Both arms and the head of a reception robot are carried by one part on top of its column. Datum: centre of the column's top face; x across, y rearward, z up.

- Column: M6 threads at (±62, ±27); the same screws clamp the neck's bracket on top
- Arm bearing housings: 68 across, axis at z 78, outer ends at x ±178; M4 threads on radius 29 at 45°, 135°, 225°, 315°
- Arm shafts: 28 across, passing outward
- Stop pin on each shaft: 6 thick, reaching radius 21.75, between x 179 and 185. At rest it points 15° behind straight down; it must be stopped 95° forward and 25° back from there, at 12 N m
- Head servo, standing on top: M3 from below at (±16, 16), (±16, −51)
- Torso shell: inside at x ±195 beside the arm axis; it rounds in towards the back, to about ±188 at y 42, z 19
- Tug: 50 N sideways on a hand 600 below the shoulder
- 200 a year

One folded U does it: a floor on the column and an upright outside each housing. Laser cutting places every large hole in the flat, and two bends finish the form.

The hand tug sets the thickness. Just below the housing's screws and the stop notch it gives 50 × 576 mm = 29 N m across an 87 mm width. In 6 mm sheet that is 55 MPa. In 3 mm it would be 220 MPa, above the 160 MPa at which 5052-H32 may yield.

The same 6 mm makes the arm's stop. An arc notch of radius 23 round the 29 mm shaft hole catches the pin at both ends, so no extra part is needed. The floor runs from y −62 to 42, which takes in the servo's front screws at −51 and the column's rear ones at 27. The uprights' outsides stand at x ±184, 11 mm inside the shell at the arm axis and about 4 mm at their lower rear corners. Inner bend radius is 9.

The model, in CadQuery:

```python
"""Shoulder beam, drawn where it stands in the robot: z counts from the ground, and the column's top face is at 1240."""

from math import cos, radians, sin
import cadquery as cq

TORSO_HALF = 198
SHOULDER_Z = 1318
ARM_BACK = 15
CROWN_SCREWS = (62, 27)
BEAM_Z, BEAM_T, BEAM_X, BEAM_Y, UPRIGHT_R = 1240, 6, 178, (-62, 42), 38
SERVO_HOLES = [(x, y) for x in (-16, 51) for y in (-16, 16)]
SHOULDER_RANGE = (-20, 90)
OVERRUN = 5
HOUSING_SCREW_R = 29
SHAFT_HEAD = 28
SHOULDER_PIN = (6, 28)
CLEAR = {3: 3.4, 4: 4.5, 5: 5.5, 6: 6.6, 8: 9}  # ISO 273, medium


def around(r, angles):
    return [(r * cos(radians(a)), r * sin(radians(a))) for a in angles]


def bend_r(t):
    """The inner radius that 5052-H32 bears."""
    return t * (1 if t < 3 else 1.25 if t < 6 else 1.5)


def stop_notch(plane, r, d, first, last, half):
    """Room for a radial stop pin between two angles, half the length to each side of the plane."""
    start, middle, end = around(r, (first, (first + last) / 2, last))
    notch = cq.Workplane(plane).lineTo(*start).threePointArc(middle, end).close().extrude(half, both=True)
    for angle in (first, last):
        notch = notch.union(
            cq.Workplane(plane)
            .transformed(rotate=(0, 0, angle))
            .center(r / 2, 0)
            .rect(r, d)
            .extrude(half, both=True)
        )
    return notch


PAN_SERVO_SCREWS = [(y, -x) for x, y in SERVO_HOLES]  # the servo is turned by -90 degrees


def make_shoulder_beam():
    t, middle, root = BEAM_T, sum(BEAM_Y) / 2, BEAM_Z + BEAM_T + bend_r(BEAM_T)
    width, top = BEAM_Y[1] - BEAM_Y[0], SHOULDER_Z + UPRIGHT_R + 1
    swing = [ARM_BACK - 90 - a for a in (SHOULDER_RANGE[1] + OVERRUN, SHOULDER_RANGE[0] - OVERRUN)]

    # The folded sheet
    inside = (
        cq.Workplane("XY", origin=(0, middle, BEAM_Z + t))
        .box(2 * BEAM_X, width, top - BEAM_Z, centered=(True, True, False))
        .edges("|Y and <Z")
        .fillet(bend_r(t))
    )
    beam = (
        cq.Workplane("XY", origin=(0, middle, BEAM_Z))
        .box(2 * (BEAM_X + t), width, top - BEAM_Z, centered=(True, True, False))
        .edges("|Y and <Z")
        .fillet(bend_r(t) + t)
        .cut(inside)
    )

    # The outline of the uprights, with their openings
    shoulder = cq.Plane(origin=(0, 0, SHOULDER_Z), xDir=(0, 1, 0), normal=(1, 0, 0))
    outline = (
        cq.Workplane("YZ")
        .polyline([
            (BEAM_Y[0], BEAM_Z),
            (BEAM_Y[1], BEAM_Z),
            (BEAM_Y[1], root + 4),
            (UPRIGHT_R, SHOULDER_Z),
            (-UPRIGHT_R, SHOULDER_Z),
            (BEAM_Y[0], root + 4),
        ])
        .close()
        .extrude(TORSO_HALF, both=True)
        .union(cq.Workplane(shoulder).circle(UPRIGHT_R).extrude(TORSO_HALF, both=True))
    )
    shaft = cq.Workplane(shoulder).circle(SHAFT_HEAD / 2 + 0.5).extrude(TORSO_HALF, both=True)
    screws = (
        cq.Workplane(shoulder)
        .polarArray(HOUSING_SCREW_R, 45, 360, 4)
        .circle(CLEAR[4] / 2)
        .extrude(TORSO_HALF, both=True)
    )
    notch = stop_notch(shoulder, 23, SHOULDER_PIN[0], *swing, TORSO_HALF)
    beam = beam.intersect(outline).cut(shaft).cut(screws).cut(notch)

    # Screw holes in the floor
    floor = cq.Workplane("XY", origin=(0, 0, BEAM_Z + t))
    return (
        beam.copyWorkplane(floor)
        .rarray(2 * CROWN_SCREWS[0], 2 * CROWN_SCREWS[1], 2, 2)
        .hole(CLEAR[6], t)
        .copyWorkplane(floor)
        .pushPoints(PAN_SERVO_SCREWS)
        .hole(CLEAR[3], t)
    )


result = make_shoulder_beam()
```
